Two of these plates, 82 mm apart, form the frame of a hand-driven bench tube bender. 600 are needed a year. Datum: middle of the lower edge, which stands on the bench; x along the tube, z up.

- Two bearing units on the outer face, axes at x ±120.65, z 61. A 40 mm roller on each shaft passes through the plate.
- Their M10 bolts: x ±107.84, z 108.81 and x ±168.46, z 73.81.
- M8 rods: x ±133.46, z 13.19 and x ±72.84, z 48.19.
- A bridge between the plates, 75 mm long, top at z 250; M8 bolts at x ±26.5, z 231.
- A carrier slides through the plate on tongues 52.5 mm wide with 3 mm corners. It is 68 mm high, and its middle travels from z 60, where the plate stops it, to z 162.
- Each plate carries 13 kN from bridge to bearings. Separately, a 7 kN load 106 mm in front of the frame's middle tilts the carrier.

Everything lies in one plane, so the plate is a flat laser cutting in 5 mm S355, blackened. No bends or machining are needed.

The window is 53 mm wide, giving the tongues 0.5 mm of play, and runs from z 26 to 212. Its lower edge meets the carrier at the end of travel. Its 2.5 mm corners are tighter than the tongues' 3 mm, so the carrier lands on the flat.

The 43 mm shaft holes let the rollers through. A base of 356 mm leaves 4.3 mm of steel beside the outermost bolt holes. From there the outline slopes in to the bridge's 75 mm.

In straight pull, the strips beside the window are narrowest at its top, 42.8 mm measured level: 13 000 / (2 x 42.8 x 5) = 30 MPa. Each bridge bolt presses with 6500 / (8 x 5) = 163 MPa. The tilting load is the harder one, since it bends the window's edges out of plane. That needs a test.

The part in FreeCAD (millimetres):

```python
"""Side plate, drawn lying flat: y here is the brief's z, and z is the thickness. The origin is the middle of the lower edge."""

import math

import FreeCAD as App
import Part
from FreeCAD import Vector

SHEET = 5
BASE = 356  # long enough for a web beside the outer bolt holes
KNEE, TOP, HEIGHT = 82, 75, 250
WINDOW, WINDOW_LOW, WINDOW_HIGH, WINDOW_R = 53, 26, 212, 2.5
SHAFT_HOLE = 43  # the lower rollers pass through it
BRIDGE_BOLT_X = 26.5
BRIDGE_BOLT_Z = 231
CLEAR = {6: 6.6, 8: 9, 10: 10.5}  # holes for screws
CHAIN_PITCH = 12.7
LINKS = 52
TEETH = 14
SPAN = (LINKS - TEETH) / 2 * CHAIN_PITCH  # between the lower shafts
LOWER_Z = 61
FLANGE_BOLTS = 70
FLANGE_TILT = 30


def flange_bolts(*corners):
    """Bolts of both flange units on a plate. Corners: 0 upper, 1 outer, 2 lower, 3 inner."""
    reach = FLANGE_BOLTS / math.sqrt(2)
    angles = [math.radians(45 + FLANGE_TILT + 90 * k) for k in corners]
    return [
        (side * (SPAN / 2 - reach * math.cos(a)), LOWER_Z + reach * math.sin(a))
        for side in (-1, 1)
        for a in angles
    ]


def upright_edges(shape, *levels):
    """Edges through the thickness of the sheet at the given y."""
    return [
        e
        for e in shape.Edges
        if abs(e.CenterOfMass.z - SHEET / 2) < 1e-4
        and any(abs(e.CenterOfMass.y - y) < 1e-4 for y in levels)
    ]


def holes(points, diameter):
    """Cylinders through the sheet."""
    return [Part.makeCylinder(diameter / 2, SHEET + 2, Vector(x, y, -1)) for x, y in points]


SHORT_BOLTS, TIE_BOLTS, STAY_BOLTS = flange_bolts(0, 1), flange_bolts(2), flange_bolts(3)
BRIDGE_BOLTS = [(-BRIDGE_BOLT_X, BRIDGE_BOLT_Z), (BRIDGE_BOLT_X, BRIDGE_BOLT_Z)]

window = Part.makeBox(WINDOW, WINDOW_HIGH - WINDOW_LOW, SHEET, Vector(-WINDOW / 2, WINDOW_LOW, 0))
window = window.makeFillet(WINDOW_R, upright_edges(window, WINDOW_LOW, WINDOW_HIGH))

outline = Part.makePolygon([
    Vector(-BASE / 2, 0, 0),
    Vector(BASE / 2, 0, 0),
    Vector(BASE / 2, KNEE, 0),
    Vector(TOP / 2, HEIGHT, 0),
    Vector(-TOP / 2, HEIGHT, 0),
    Vector(-BASE / 2, KNEE, 0),
    Vector(-BASE / 2, 0, 0),
])
plate = Part.Face(outline).extrude(Vector(0, 0, SHEET))
plate = plate.makeFillet(20, upright_edges(plate, KNEE))
plate = plate.makeFillet(1, upright_edges(plate, 0, HEIGHT))
plate = plate.cut(window)

result = plate.cut(
    holes([(-SPAN / 2, LOWER_Z), (SPAN / 2, LOWER_Z)], SHAFT_HOLE)
    + holes(SHORT_BOLTS, CLEAR[10])
    + holes(TIE_BOLTS + STAY_BOLTS + BRIDGE_BOLTS, CLEAR[8])
)
Part.show(result)
```
